On the back of a guitar's head, this case holds a worm and gear that wind one string, pulling up to 120 N, and it must keep grease in and sweat out. From the post's axis at the head's back (z to the front, mm), the post is 5.72 in diameter and its gear 10 across and 5 wide at z -6.5; the worm lies along x at y 7.5, z -6.5, 7.12 across from x 9 to -7.5, then 3.92 out to a button at x -17.5, with a 7.5 drag washer bearing at x -13.5. A cap 11.6 x 1.5 closes the back behind z -10.5, a bush threaded M8 x 0.5 clamps from the front through a 10 mm hole in a head 14 thick, and one 2 mm screw at y -10.5 stops rotation. We need 1,500 a year.

The string's 120 N at a radius of about 3 mm puts some 80 N along the worm (360 Nmm / 4.5 mm), so the case must hold the two axes firmly in one piece. Zinc die casting gives this shape at 1,500 a year; the bores are then drilled and the outside plated.

The parting plane is the face against the head, and the case behind it has 2° of draft. A 9.9 mm boss, with 0.5° of draft, enters the head by 12 mm and takes the bush's thread.

A 2 mm floor carries the post in a 5.8 mm bore. The chamber, about 10.6 mm across, clears the gear. The worm goes in from the end away from the button, through a 7.2 mm bore, and stops on a shoulder; only a 4 mm hole goes on through the nose. The nose ends square, 8 mm across, as the drag washer's seat.

The rim is rolled inward to 10.6 mm, 0.5 mm over the cap. A lug 2 mm thick takes the screw.

The part in FreeCAD (millimetres):

```python
"""Bass housing."""

from math import radians, tan

import FreeCAD as App
import Part
from FreeCAD import Vector

TUNER_HOLE = 10  # standard machine-head hole
MODULE = 0.5
TEETH = 18
WORM_PITCH_D = 6
WORM_Y, WORM_Z = (MODULE * TEETH + WORM_PITCH_D) / 2, -6.5
WORM_BORE = 7.2
SHAFT_D = 4
SEAT = 7.5
CASE_D, CASE_H, CASE_FLOOR, CHAMBER_D, CAP_D, CAP_H, BOSS_H = 14.5, 12, 2, 10.6, 11.8, 1.5, 12
LIP_D, LIP_BORE, LIP_T = 13.4, 10.6, 0.6  # the rim, rolled over the cap
BARREL_R, BARREL_END, NOSE_R, NOSE_END, LUG_Y, LUG_T = 5.3, 9, 4, 13.5, -10.5, 2
POST_D = 5.8
BUSH_THREAD = (8, 0.5)  # fine enough to leave 0.8 of wall round the post
DRAFT = 2
LEAN = tan(radians(DRAFT))
DRILL_CONE = tan(radians(31))

ORIGIN = Vector(0, 0, 0)
X, Y, Z = Vector(1, 0, 0), Vector(0, 1, 0), Vector(0, 0, 1)


def drilled(d, depth):
    """A blind hole down from z = 0, with the drill's point."""
    point = DRILL_CONE * d / 2
    hole = Part.makeCylinder(d / 2, depth, Vector(0, 0, -depth))
    return hole.fuse(Part.makeCone(0, d / 2, point, Vector(0, 0, -depth - point)))


def barrel(r, start, end):
    """A drafted barrel along the worm, from x = start to x = end."""
    depth = r - WORM_Z
    inset = LEAN * depth
    x1, x2 = start + LEAN * WORM_Z, end - LEAN * WORM_Z
    half = r - LEAN * WORM_Z
    y1, y2 = WORM_Y - half, WORM_Y + half
    # the wedge narrows along its y, which is then turned to point down
    block = Part.makeWedge(
        x1, 0, y1, y1 + inset, x1 + inset,
        x2, depth, y2, y2 - inset, x2 - inset,
    ).rotated(ORIGIN, X, -90)
    long_bottom_edges = [
        e
        for e in block.Edges
        if all(abs(v.Z + depth) < 1e-6 for v in e.Vertexes)
        and abs(e.Vertexes[0].Y - e.Vertexes[-1].Y) < 1e-6
    ]
    return block.makeFillet(r - 0.5, long_bottom_edges)


def beyond_nose():
    """The nose ends square to the worm, as a seat for the wave washer."""
    return Part.makeBox(
        50,
        3 * NOSE_R,
        -2 * WORM_Z,
        Vector(-NOSE_END - 50, WORM_Y - 1.5 * NOSE_R, 2 * WORM_Z),
    )


def mounting_lug():
    """The drafted lug, from its round end to the middle of the case."""
    top = 6.5 / 2
    bottom = top - LEAN * LUG_T
    round_end = Part.makeCone(
        bottom, top, LUG_T, Vector(0, LUG_Y, -LUG_T), Z, 180
    ).rotated(Vector(0, LUG_Y, 0), Z, 180)
    section = Part.makePolygon(
        [
            Vector(-top, LUG_Y, 0),
            Vector(top, LUG_Y, 0),
            Vector(bottom, LUG_Y, -LUG_T),
            Vector(-bottom, LUG_Y, -LUG_T),
            Vector(-top, LUG_Y, 0),
        ]
    )
    return Part.Face(section).extrude(Vector(0, -LUG_Y, 0)).fuse(round_end)


def housing_blank():
    """The housing's outside, which parts at z = 0."""
    case = Part.makeCone(
        CASE_D / 2 - LEAN * CASE_H, CASE_D / 2, CASE_H, Vector(0, 0, -CASE_H)
    )
    boss_r = TUNER_HOLE / 2 - 0.05
    boss = Part.makeCone(boss_r, boss_r - BOSS_H * tan(radians(0.5)), BOSS_H)
    return (
        case.fuse(barrel(BARREL_R, -BARREL_END, BARREL_END))
        .fuse(barrel(NOSE_R, -NOSE_END - 1, 0))
        .cut(beyond_nose())
        .fuse(mounting_lug())
        .fuse(boss)
    )


def gear_chamber():
    r, seat = CHAMBER_D / 2, CAP_H - CASE_H
    chamber = Part.makeCone(r + 0.1, r - 0.1, -CASE_FLOOR - seat, Vector(0, 0, seat))
    top_edges = [
        e
        for e in chamber.Edges
        if all(abs(v.Z + CASE_FLOOR) < 1e-6 for v in e.Vertexes)
    ]
    chamber = chamber.makeFillet(0.5, top_edges)
    return chamber.fuse(Part.makeCylinder(CAP_D / 2, CAP_H, Vector(0, 0, -CASE_H)))


def housing_lip():
    """The rim round the cap, rolled over it."""
    base = Vector(0, 0, -CASE_H - LIP_T)
    return Part.makeCylinder(LIP_D / 2, LIP_T, base).cut(
        Part.makeCylinder(LIP_BORE / 2, LIP_T, base)
    )


def make_housing():
    bush_hole = drilled(BUSH_THREAD[0], BOSS_H - 0.5).translated(Vector(0, 0, BOSS_H))
    post_hole = Part.makeCylinder(POST_D / 2, CASE_H, Vector(0, 0, -CASE_H))
    worm_bore = (
        drilled(WORM_BORE, BARREL_END + 1 + SEAT)
        .rotated(ORIGIN, Y, 90)
        .translated(Vector(BARREL_END + 1, WORM_Y, WORM_Z))
    )
    shaft_hole = Part.makeCylinder(
        SHAFT_D / 2, NOSE_END + 1, Vector(-NOSE_END - 1, WORM_Y, WORM_Z), X
    )
    lug_back = Vector(0, LUG_Y, -LUG_T)
    screw_hole = Part.makeCylinder(2.2 / 2, LUG_T, lug_back)
    countersink = Part.makeCone(4 / 2, 0, 4 / 2, lug_back)
    return (
        housing_blank()
        .cut(gear_chamber())
        .fuse(housing_lip())
        .cut(bush_hole)
        .cut(post_hole)
        .cut(worm_bore)
        .cut(shaft_hole)
        .cut(screw_hole.fuse(countersink))
        .removeSplitter()
    )


result = make_housing()
Part.show(result)
```
